- The closed end of an air cylinder, 0.7 MPa, dry air, -20 to +90 °C.
- Datum: outer face, held by a circlip against up to 1.3 kN.
- Housing bore 44 mm; a 5 mm air port meets it at 8.05 mm. Two 41.5 x 1.5 O-rings seal on the bore, which is wider within 4.3 mm of the port's centre, and from the datum to 1.4 mm.
- A spacer tube, 40 mm inside, ends at 16.05 mm.
- A glass tube of 32.5 mm bore begins at 18.0 mm; centre it and seal it on its bore with a 30 x 1.5 O-ring, without clamping it.
- A rubber buffer 22 x 12 x 4 has its free face at 25.05 mm. The piston's 25 mm washer lands on it and covers it entirely.
- The piston's M5 nut, 8 mm across flats, and its stem reach 6.6 mm past that face, and 0.5 mm more as the rubber gives.
- The whole piston must feel the air when it starts back.
- Yearly need: 1,500.

The washer closes the buffer like a lid. Without an air way beneath it, a 22 mm circle, 46% of the piston's area, would get no pressure at the start of the stroke. So I mill a channel 2.5 mm wide, running 1 mm below the buffer's seat, from the air drilling to the middle.

The rest is turned from 6061-T6 bar and nickel plated. A shoulder at 16.05 mm meets the spacer, a 39.6 mm pilot centres it, and a 32.3 mm spigot carries the glass on its O-ring. A central pocket, 11 mm wide and 7.5 mm deep, clears the nut's 9.2 mm corners and leaves 2.4 mm beyond the stem with the rubber squeezed.

A ring groove under the port feeds one radial and one axial 2.5 mm drilling, so the head needs no set angle in the housing. O-rings on both sides of that groove keep the air in. A barb holds the buffer in its seat.

The part in CadQuery (millimetres):

```python
"""Rear head."""

from math import radians, tan
import cadquery as cq

BORE = 32.5
CARBIDE_POINT, HSS_POINT = 140, 118
EDGE = 0.3  # broken edges
LEAD = 0.5  # lead-in chamfers
PORT_REAR = 11.6
CLIP_LAND = 1.8
SEAT_D = 44
CLIP_GROOVE_D = 46.5
HEAD_CLIP = dict(d=CLIP_GROOVE_D, t=1.75, back=4.2, neck=2, lug=5.6, eye=2.5, spread=24)
RING_GROOVE_W = 2
RING_EDGE = 0.15
HEAD_RING = 41.5
LINER_RING = 30
RING_STRETCH = 0.1
HEAD_D = SEAT_D - 0.1
HEAD_RECESS = CLIP_LAND + HEAD_CLIP["t"]
GALLERY_D, GALLERY_W = 40, 4  # ring groove under the port
RING_FROM_PORT, PORT_TO_SHOULDER = 5.5, 8
PILOT_D, PILOT_L = 39.6, 1.5  # centres the spacer
SPIGOT_D, SPIGOT_L, SPIGOT_RING = BORE - 0.2, 5.5, 3  # carries the liner, and stays clear of the glass at 100 C
PORT_TO_SPIGOT = PORT_TO_SHOULDER + PILOT_L
AIR_D, AIR_R, AIR_PAST = 2.5, 13, 1.5  # drillings from gallery to chamber
BUMPER_SEAT = 2
BUMPER_SEAT_D, BARB, BARB_LAND, UNDERCUT_L = 22.2, 0.5, 0.2, 0.4  # the seat's barb keeps the bumper in
VENT_DEPTH = 1  # a channel under the rear bumper lets the air reach the whole piston at the end of the stroke
NUT_POCKET_D, NUT_POCKET_DEPTH = 11, 7.5
REAR_PORT_Z = PORT_REAR - HEAD_RECESS
REAR_HEAD_L = REAR_PORT_Z + PORT_TO_SPIGOT + SPIGOT_L


def point_length(d, point=CARBIDE_POINT):
    """Length of a drill's point."""
    return d / 2 / tan(radians(point / 2))


def turned(points):
    """A profile of (radius, z) points, revolved about the z axis."""
    return cq.Workplane("XZ").polyline(points).close().revolve(360, (0, 0, 0), (0, 1, 0))


def drill(d, depth, point=CARBIDE_POINT):
    """A blind hole down from z = 0, with the drill's point."""
    return turned([(0, 0), (0, -depth - point_length(d, point)), (d / 2, -depth), (d / 2, 0)])


def groove(root_d, outside_d, middle, width, edge=0):
    """The ring of metal that a groove takes, with its broken edges."""
    half = [(root_d / 2, width / 2), (outside_d / 2 - edge, width / 2), (outside_d / 2 + edge + EDGE, width / 2 + (2 * edge + EDGE if edge else 0))]
    return turned([(r, middle - z) for r, z in half] + [(r, middle + z) for r, z in reversed(half)])


def head_outline(port):
    """A head's outside as (radius, z), from the outer face over shoulder and pilot to the spigot's face."""
    shoulder, root = port + PORT_TO_SHOULDER, port + PORT_TO_SPIGOT
    tip = root + SPIGOT_L
    return [(HEAD_D / 2 - EDGE, 0), (HEAD_D / 2, EDGE), (HEAD_D / 2, shoulder - EDGE), (HEAD_D / 2 - EDGE, shoulder),
            (PILOT_D / 2, shoulder), (PILOT_D / 2, root - LEAD), (PILOT_D / 2 - LEAD, root),
            (SPIGOT_D / 2, root), (SPIGOT_D / 2, tip - LEAD), (SPIGOT_D / 2 - LEAD, tip)]


def ring_grooves(port):
    """A head's O-ring grooves as (root diameter, outside diameter, middle): on the spigot, and on each side of the port."""
    return [(LINER_RING + RING_STRETCH, SPIGOT_D, port + PORT_TO_SPIGOT + SPIGOT_RING),
            *[(HEAD_RING + RING_STRETCH, HEAD_D, port + side * RING_FROM_PORT) for side in (1, -1)]]


def bumper_seat_outline():
    """A bumper's seat as (radius, depth below the spigot's face): lead-in, barb, undercut."""
    r = BUMPER_SEAT_D / 2
    return [(r, 0), (r - BARB, BARB), (r - BARB, BARB + BARB_LAND), (r, BUMPER_SEAT - UNDERCUT_L), (r, BUMPER_SEAT)]


def head(port, air_to):
    """The head without its nut pocket and channel. Outer face at z = 0; the radial air hole ends at the radius air_to."""
    outline = head_outline(port)
    tip = outline[-1][1]
    part = turned([(0, 0), *outline, (0, tip)])
    for root_d, outside_d, middle in ring_grooves(port):
        part = part.cut(groove(root_d, outside_d, middle, RING_GROOVE_W, RING_EDGE))
    seat = [(r, tip - depth) for r, depth in reversed(bumper_seat_outline())]
    part = part.cut(turned([(0, tip - BUMPER_SEAT), *seat, (0, tip)]))
    # Air way: gallery under the port, a drilling inward, and one along the axis that opens outside the bumper
    inward = drill(AIR_D, GALLERY_D / 2 - air_to, HSS_POINT).rotate((0, 0, 0), (0, 1, 0), 90)
    along = drill(AIR_D, tip - port + AIR_PAST, HSS_POINT)
    return (
        part.cut(groove(GALLERY_D, HEAD_D, port, GALLERY_W))
        .cut(inward.translate((GALLERY_D / 2, 0, port)))
        .cut(along.translate((AIR_R, 0, tip)))
    )


# Room for the piston nut, and the channel that leads to it under the bumper
spigot_face = cq.Workplane("XY", origin=(0, 0, REAR_HEAD_L))
nut_pocket = spigot_face.circle(NUT_POCKET_D / 2).extrude(-NUT_POCKET_DEPTH)
channel = spigot_face.rect(AIR_R, AIR_D, centered=(False, True)).extrude(-BUMPER_SEAT - VENT_DEPTH)

result = head(REAR_PORT_Z, AIR_R).cut(nut_pocket).cut(channel)
```
